Design the rear wall of an oven tunnel. Hot air enters the tunnel through it and spent air leaves through it, at up to 260 °C.

Datum: centre of the tunnel side.
- The tunnel is 338 mm high. The oven's side walls are 503.6 mm apart and run rearward from this wall; they are welded to it.
- Air supply: four air ducts stand against the front. Their openings are 146 × 50 mm, centred at x ±110, z ±126.
- Air return: a perforated sheet lies on the front, with holes over ±208 by ±54 mm. Behind is a return duct, 440 × 150 mm outside, with 15 mm welding flanges above and below.
- End plugs: four 6 mm pins hook in from the front at x ±243, z ±118.9. Each lower pin presses down with up to 140 N.

The volume is 1,500 a year.

Nearly half of the wall is openings, and what remains has to take welds and four pins. It is 430 stainless, 1.2 mm, laser cut, which suits dry heat at a lower price than 304.

- **Outline:** 503.6 × 338 mm, with 12 mm flanges folded rearward at both sides to weld to the side walls.
- **Supply:** four windows of 146 × 50 mm, the same as the ducts' openings, so no edge stands in the air.
- **Return:** one window of 420 × 114 mm, just larger than the field of holes. The 44 mm strips left above and below it take the return duct's flanges.
- **Pins:** 7 mm holes let a plug hook in at a slight angle. Each is centred 0.5 mm above its pin, so the pin lies on the hole's lower edge and the plug sits at its right height. The bearing pressure is 140 / (6 × 1.2) = 19 MPa.

The part in OpenSCAD (millimetres):

```openscad
// Plenum face.

$fn = 96;

T = 1.2;
SLIP = 0.3; // gap between each side wall and the oven's bottom tray and top cover, which are WIDTH wide outside
WIDTH = 509;
SIDE = WIDTH / 2 - T - SLIP;
INNER = SIDE - T;
TUNNEL = 338; // the tunnel's clear height
FLANGE = 12;
PLENUM_W = 440;
TRACK = 72;
JET_Z = 85;
FINGER_X = PLENUM_W / 4;
OUTLET = [146, 50];
OUTLET_Z = 41;
PLUG_H = 112;
PLUG_Z = 125;
PLUG_BOX_H = 95;
PLUG_BOX_Z = PLUG_Z + (PLUG_BOX_H - PLUG_H) / 2 + 2 * T;
REST_X = 243;
REST_HOLE = 7;
STUD_D = 6;

eps = 0.01;

// rectangle standing on y = 0, with its two lower corners rounded
module rounded_base(width, height, r) {
    hull() {
        for (x = [-1, 1])
            translate([x * (width / 2 - r), r])
                circle(r);
        translate([-width / 2, r])
            square([width, height - r]);
    }
}

// the folded sheet: a channel with its flanges towards +Y
module channel() {
    linear_extrude(TUNNEL, center = true)
        difference() {
            rounded_base(2 * INNER, FLANGE, 2 * T);
            translate([0, T])
                rounded_base(2 * (INNER - T), FLANGE, T);
        }
}

// cuts a shape, drawn in X and Z, through the web of the channel
module web_cut() {
    translate([0, 2 * T, 0])
        rotate([90, 0, 0])
            linear_extrude(2 * T + eps)
                children();
}

difference() {
    channel();

    web_cut() {
        // supply windows, one for each air duct
        for (x = [-1, 1], z = [-1, 1])
            translate([x * FINGER_X, z * (JET_Z + OUTLET_Z)])
                square(OUTLET, center = true);

        // opening between them
        square([PLENUM_W - 20, 2 * TRACK - 30], center = true);

        // holes for the end plugs' pins
        for (x = [-1, 1], z = [-1, 1])
            translate([x * REST_X, z * PLUG_BOX_Z + (REST_HOLE - STUD_D) / 2])
                circle(d = REST_HOLE);
    }
}
```
